A survey aircraft of 5.7 kg lands on grass with up to 1.5 m/s of sink, and its two main wheels need legs that spring. The legs hang from a flat seat under the fuselage, 56 mm long and 76 mm wide, with four M4 bolts on 18 mm along and 52 mm across; from the seat's centre the M4 axles lie 22 mm aft and 142 mm down, their mounting faces are 216 mm out on each side, and the wheels' middles 230 mm. Each wheel pushes up with 130 N, an axle nut bears on a 15 mm washer, and the yearly number is 30.

One strip for both legs needs no joint at the most loaded place. It is 7075-T6, 4 mm thick, laser-cut with the grain along the legs, bent and painted.

The middle is 36 mm wide. At the seat's edge the wheel's lever is 192 mm, so the stress is 130 x 192 / (36 x 4² / 6) = 260 MPa. Through the bolt holes, if the bolts relieve nothing, it is 347 MPa, against a yield of about 500.

Bending falls off outward, so the legs taper to 20 mm and flex along their length. They slope at 35 degrees and turn into upright feet. Each foot has 10.5 mm of flat above the axle, enough for the washer.

This alloy cracks in tight bends. A 26 mm inside radius stretches the outer face by 2 / 28 = 7 %, and the cut edges are filed smooth before bending.

The model, in build123d:

```python
"""Gear bow. The top of the middle lies on z = 0."""

import math
from types import SimpleNamespace as Sizes
from build123d import *

BOOM_HEIGHT = 242  # boom axis above the floor
M4_CLEAR = 4.5
AXLE_X = 78
WHEEL_D = 70
AXLE_HOLE = 4.2
BOW = Sizes(x=100, top=-65, t=4, radius=26, flat=41, angle=35, out=216, root=36, foot=20)  # bends of 6.5 thicknesses stretch it 7 %
GEAR_BOLTS = (18, 52)  # pitch along x and y


def grid(dx, dy):
    return [(i * dx / 2, j * dy / 2) for i in (1, -1) for j in (1, -1)]


def bow_leg():
    """Length of each straight leg, and of the foot from its bend down to the axle."""
    a, r = math.radians(BOW.angle), BOW.radius + BOW.t / 2
    leg = (BOW.out - BOW.t / 2 - BOW.flat - r) / math.cos(a)
    return leg, BOOM_HEIGHT - WHEEL_D / 2 + BOW.top - BOW.t / 2 - r - leg * math.sin(a)


def bow_flats():
    """Plan of the middle's left half, a leg and a foot, each from its upper bend; x counts from the middle."""
    leg, foot = bow_leg()
    axle, root, tip = AXLE_X - BOW.x, BOW.root / 2, BOW.foot / 2
    return [[(-root, 0), (root, 0), (root, BOW.flat), (-root, BOW.flat)],
            [(-root, 0), (root, 0), (axle * 0.3 + 14, leg * 0.3), (axle + tip, leg), (axle - tip, leg), (axle * 0.3 - 14, leg * 0.3)],
            [(axle - tip, 0), (axle + tip, 0), (axle + tip, foot), (axle - tip, foot)]]


with BuildPart() as bow:
    place = Location()
    for plan, angle in zip(bow_flats(), (BOW.angle, 90 - BOW.angle, 0)):
        with BuildSketch(place):
            Polygon(*plan, align=None)
            if not angle:
                with Locations((AXLE_X - BOW.x, plan[2][1])):
                    Circle(BOW.foot / 2)
                    Circle(AXLE_HOLE / 2, mode=Mode.SUBTRACT)
        extrude(amount=-BOW.t)
        if angle:
            end = max(y for _, y in plan)
            x0, x1 = sorted(x for x, y in plan if y == end)
            pivot = place * Pos(0, end, -BOW.t - BOW.radius)
            revolve(pivot * Face(Wire.make_polygon([(x0, 0, BOW.radius), (x1, 0, BOW.radius), (x1, 0, BOW.radius + BOW.t), (x0, 0, BOW.radius + BOW.t)])),
                    Axis(pivot.position, (-1, 0, 0)), angle)
            place = pivot * Rot(-angle, 0, 0) * Pos(0, 0, BOW.t + BOW.radius)
    mirror(about=Plane.XZ)
    with Locations(*grid(*GEAR_BOLTS)):
        Hole(M4_CLEAR / 2, BOW.t)

result = bow.part
```
